In a clean-room slide the dust strip, 97 mm wide and 0.15 mm thick, is held at the motor end by this clamp, on the flat top of a housing 70 mm wide, with two M5 threads 57 mm apart. The strip's edges lie on magnet strips level with that top, 5.5 mm out from the housing on each side; the motor plate, which closes the body's end 5 mm behind the screws' line, is 1 mm lower. The body is kept under suction. The strip has lengthwise slots at the screws and is pulled with 15 N from behind while they are tightened. A carriage cover whose lower edge passes 2 mm above that top comes within 17.5 mm of the screws' line when it meets its buffers, and squeezes them by a further 8.8 mm in a crash; 800 a year.

In a crash the carriage cover comes to 17.5 - 8.8 = 8.7 mm from the screws' line. Passing under it would leave less than 2 mm for clamp and screw heads together, so the clamp has to be short instead. At 14 mm long it reaches 7 mm forward and keeps 1.7 mm.

The heads are countersunk and 11.2 mm across, which leaves 1 mm of flat face on each side, inside the chamfers. The bar is 4 mm thick: the sinks take 2.85 mm, and the rest is a full hole under each head. It spans the strip's whole 97 mm, so both edges are pressed down. That does not close the end to dust: between the housing and the magnets, two gaps 5.5 mm wide and 1 mm high stay open under the strip, above the motor plate. Only the suction keeps dust in there, so it has to run whenever the slide moves.

It is milled from 6061-T6 flat bar in two set-ups. Corners of 2 mm radius and 0.4 mm chamfers all round keep it from cutting the thin strip, or a glove.

The part in CadQuery (millimetres):

```python
"""Rear clamp."""

import cadquery as cq

PLATE_EDGE = 0.4
STRIP_W = 97
CLAMP_T = 4
CLAMP_R = 2
CLAMP_SCREW_X = 28.5
REAR_CLAMP_L = 14

length = REAR_CLAMP_L

clamp = (
    cq.Workplane("XY")
    .rect(STRIP_W, length)
    .extrude(CLAMP_T)
    .edges("|Z")
    .fillet(CLAMP_R)
    .faces("|Z")
    .edges()
    .chamfer(PLATE_EDGE)
    .faces(">Z")
    .workplane(origin=(0, 0, 0))
    .pushPoints([(-CLAMP_SCREW_X, 0), (CLAMP_SCREW_X, 0)])
    .cskHole(5.5, 11.2, 90)
)

result = clamp
```
